- Braces the corner between a gripper's top plate and one of its two hanging side plates.
- Side plate: 8 mm thick, vertical; the rib stands on its outer face, 28 mm from the gripper's centreline.
- Top plate: 10 mm thick, horizontal, reaching 30 mm out from that face.
- Screw heads, 16 mm across, hang under the top plate, centred 12.5 mm out from the face and 44.5 mm from the centreline.
- Load: in a hard stop the held part pushes about 500 N sideways, 475 mm below the top plate. The side plates are 56 mm apart between centres, with two ribs on each.
- Indoors. 160 a year.

A sideways push of 500 N at 475 mm makes 240 N m, which the side plates take as 4.3 kN of pull in one and push in the other. That force has to reach screws about 16 mm to the side, and without ribs the top plate would bend along the weld.

Each rib carries half, some 35 N m. At 5 mm thick and 48 mm deep, S235 sees about 18 MPa. The top edge is 27 mm long on a 30 mm overhang, so a weld can go round its end. The long edge slopes down to a 3 mm foot, and the outer end is 3 mm deep as well, to keep sharp points out of the weld. The thin plate also leaves 6 mm to the nearest screw head. Laser-cut blanks need no other work.

The model, in CadQuery:

```python
"""Yoke rib, drawn lying flat: x runs out from the side plate's face, and y up to the top plate's underside at 0."""

import cadquery as cq

result = (
    cq.Workplane("XY")
    .polyline([(0, 0), (27, 0), (27, -3), (3, -48), (0, -48)])
    .close()
    .extrude(5)
)
```
